Design the ring that pushes six antenna legs open at the top of a runner's travel, and holds them shut at the bottom.

Datum: the runner's axis and its 25 mm shoulder, on which the ring sits round a 21.9 mm spigot. A latch plate slides on top, 10 mm above the datum. The legs are 8 mm tubes on pins at radius 16 mm. Open, the pins are 26.1 mm above the datum and the legs stand at 33° to the axis; shut, 177 mm and 4.3°. Each leg has a 6 mm wide hook tongue, to be caught at radius 24 mm, 5 mm below the datum, on a 25° slope.

The latch's thumb tab lies midway between two of the six evenly spaced legs. It is 10 mm wide, with its inner face at radius 24 mm, and moves 1.4 mm inward. A 4 mm spring, 11.5 mm long as fitted, pushes it out at height 4.5 mm and needs a seat.

One leg can press with 74 N in a gale. The legs rub on it at every use, without grease, in sun and rain.

Dry rubbing against anodised tube asks for a slippery plastic, so the ring is turned from UV-stabilised acetal rod, 50 mm across with a 22 mm bore.

Its outside does three jobs. A 3 mm round at the rim lifts the legs as they swing. Above it a cone at 33° matches the open legs, so that they rest along a line and not on a point. Below, a lip hangs 5 mm down with its inner face sloping at 25°; it comes over the hooks and draws them in. The lip is only 1 mm thick at its edge, to pass between hook and tube, and 3.3 mm at its root.

On one side a recess 10.4 mm wide is milled in to radius 20.5 mm, for the thumb tab. From its floor a 4.2 mm hole runs 8 mm inward and seats the spring, with 1.5 mm left before the bore.

CAD program (CadQuery, mm):

```python
"""Spreader. Its round lifts the legs, its land bears them when they are open, and its lip holds their hooks when they are shut."""

import math
import cadquery as cq

hub_d = 50
cone_angle = 33  # of a leg from the axis
edge = 0.3  # broken edges
hook_angle = 25
lip_h = 5
lip_r = 24
spreader_bore = 22
spreader_h, spreader_round, spreader_rim_z = 10, 3, 4
tab_w = 10
latch_play = 0.2  # on each side of the thumb tab
tab_floor_r = 20.5  # of the tab's recess in the spreader
spring_hole, spring_depth, spring_z = 4.2, 8, 4.5


def sin(angle):
    return math.sin(math.radians(angle))


def cos(angle):
    return math.cos(math.radians(angle))


def tan(angle):
    return math.tan(math.radians(angle))


land_start = (hub_d / 2 - spreader_round * (1 - cos(cone_angle)), spreader_rim_z + spreader_round * sin(cone_angle))
land_top_r = land_start[0] - (spreader_h - land_start[1]) * tan(cone_angle)
lip_root_r = lip_r - lip_h * tan(hook_angle)
round_mid = (
    hub_d / 2 - spreader_round * (1 - cos(cone_angle / 2)),
    spreader_rim_z + spreader_round * sin(cone_angle / 2),
)

spreader = (
    cq.Workplane("XZ")
    .moveTo(*land_start)
    .lineTo(land_top_r, spreader_h)
    .lineTo(spreader_bore / 2, spreader_h)
    .lineTo(spreader_bore / 2, edge)
    .lineTo(spreader_bore / 2 + edge, 0)
    .lineTo(lip_root_r, 0)
    .lineTo(lip_r, -lip_h)
    .lineTo(hub_d / 2 - edge, -lip_h)
    .lineTo(hub_d / 2, -lip_h + edge)
    .lineTo(hub_d / 2, spreader_rim_z)
    .threePointArc(round_mid, land_start)
    .close()
    .revolve(360, (0, 0, 0), (0, 1, 0))
)

tab_recess = (
    cq.Workplane("XY")
    .box(hub_d / 2, tab_w + 2 * latch_play, 2 * spreader_h, centered=(False, True, True))
    .translate((tab_floor_r, 0, 0))
)
spring_bore = (
    cq.Workplane("YZ", origin=(tab_floor_r, 0, spring_z))
    .circle(spring_hole / 2)
    .extrude(-spring_depth)
)

result = spreader.cut(tab_recess).cut(spring_bore)
```
